- One of two equal upright sides of a trolley that runs inside a channel mast and carries a 66 kg film carriage behind it.
- Datum: the mast's inner front wall (x = 0) and the trolley's lower end (z = 0). The mast is 142 mm deep inside.
- Travel 1,650 mm between rubber buffers 1,995 mm apart, which meet the side's ends at x = 71.
- Roller screws: M8, at x = 25.4 and 116.6, z = 28.5 and 313.5.
- Cross bars to the carriage: front faces at x = 160, centred at z = 45 and 285, reached through 19.5 mm slots in the mast's rear.
- Web: 6 mm steel plate, welded between the two sides at x = 125 to 131, z = 55 to 290.
- Lift chain: two steel lugs join one of the sides, within x = 17 to 43, z = 148 to 198.
- Limit sensors: flush in the front wall, range 4 mm; target 30 mm tall, centred at z = 125.
- Load: 315 N per roller.
- 800 a year.

One flat plate can do all of this: hold the rollers, reach out to the carriage, strike the buffers and trip the sensors. Laser-cut S235 keeps those positions true to each other.

The buffers and the travel fix the length: 1,995 - 1,650 = 345 mm. The body is 122 mm wide, which leaves 12 mm to the front wall and 8 mm to the rear lips. Two arms, 50 mm high, run out through the slots to the cross bars. A small flag reaches to 2 mm from the front wall, inside the sensors' range.

I choose 8 mm plate because the roller screws thread straight into it, and that gives M8 one full diameter of thread. It also passes the slots with room on both sides.

A 63 x 235 mm window lightens the middle. It starts at x = 50, so a 38 mm strip stays in front of it for the chain lugs. The plate has no folds and serves left and right.

The part in build123d (millimetres):

```python
"""Trolley side, drawn flat with its height along y. The brief's datum (x = 0, z = 0) lies at x = 92, y = 980 here."""

import math
from build123d import *

CUT = Mode.SUBTRACT
MAST_X = 88
MAST_DEPTH = 150
MAST_TOP = 2060
MAST_T = 4
MAST_FOOT = 35
MAST_REAR, MAST_INSIDE = MAST_X + MAST_DEPTH, MAST_X + MAST_T
BUFFER_L = 15
CHAIN_X = 122
LIFT_DOWN = 930
LIFT_UP = 720
CARRIER_R = 55
CARRIER_H = 15
TROLLEY_Z = (MAST_FOOT + BUFFER_L + LIFT_DOWN, MAST_TOP - BUFFER_L - LIFT_UP)
TROLLEY_T = 8
WEB_X = MAST_INSIDE + 2 * CARRIER_R + CARRIER_H
FLAG_Z = 1105
FLAG_H = 30
CROSS_BAR_Z = (1025, 1265)
CROSS_BAR_T = 10
GUIDE_D = 50
TRACK_PLAY = 0.4
GUIDES = [(x, z) for x in (MAST_INSIDE + GUIDE_D / 2 + TRACK_PLAY, MAST_REAR - MAST_T - GUIDE_D / 2 - TRACK_PLAY) for z in (1010, 1295)]
ECCENTRIC_THROW = 1.5
SPINE_X = 262


def rounded_path(corners, closed=False):
    """Lines through corners (x, y) or (x, y, radius), with an arc in each corner that has a radius."""
    points, stops = [Vector(c[0], c[1]) for c in corners], []
    for i, (corner, here) in enumerate(zip(corners, points)):
        if len(corner) < 3 or not corner[2]:
            stops.append((here, None, here))
            continue
        back, on = (points[i - 1] - here).normalized(), (points[(i + 1) % len(points)] - here).normalized()
        half = math.acos(back.dot(on)) / 2
        run = corner[2] / math.tan(half)
        stops.append((here + back * run, here + (back + on).normalized() * corner[2] * (1 / math.sin(half) - 1), here + on * run))
    edges = []
    for i, (start, middle, end) in enumerate(stops):
        if middle is not None:
            edges.append(Edge.make_three_point_arc(start, middle, end))
        after = stops[(i + 1) % len(stops)][0]
        if (closed or i < len(stops) - 1) and (after - end).length > 1e-6:
            edges.append(Edge.make_line(end, after))
    return edges


def outline(*corners):
    """The face inside such corners."""
    turn = sum(a[0] * b[1] - a[1] * b[0] for a, b in zip(corners, corners[1:] + corners[:1]))
    return Face(Wire(rounded_path(corners if turn > 0 else corners[::-1], closed=True)))


def oblong(x0, y0, x1, y1, radius=0):
    return outline((x0, y0, radius), (x1, y0, radius), (x1, y1, radius), (x0, y1, radius))


def discs(diameter, centres):
    return Sketch([Face(Wire.make_circle(diameter / 2, Plane((x, y, 0)))) for x, y in centres])


def shifted(points, by):
    return [(x + by[0], y + by[1]) for x, y in points]


with BuildPart() as side:
    with BuildSketch():
        add(oblong(MAST_INSIDE + 12, TROLLEY_Z[0], MAST_REAR - 12, TROLLEY_Z[1], 5))
        add(oblong(MAST_INSIDE + 2, FLAG_Z - FLAG_H / 2, CHAIN_X, FLAG_Z + FLAG_H / 2, 2))  # flag for the limit sensors
        add([oblong(WEB_X, z - 25, SPINE_X - CROSS_BAR_T, z + 25) for z in CROSS_BAR_Z])
        add(discs(8, shifted(GUIDES, (0, -ECCENTRIC_THROW))), mode=CUT)
        add(oblong(CHAIN_X + 20, GUIDES[0][1] + 25, WEB_X - 12, GUIDES[1][1] - 25, 15), mode=CUT)
    extrude(amount=TROLLEY_T / 2, both=True)

result = side.part
```
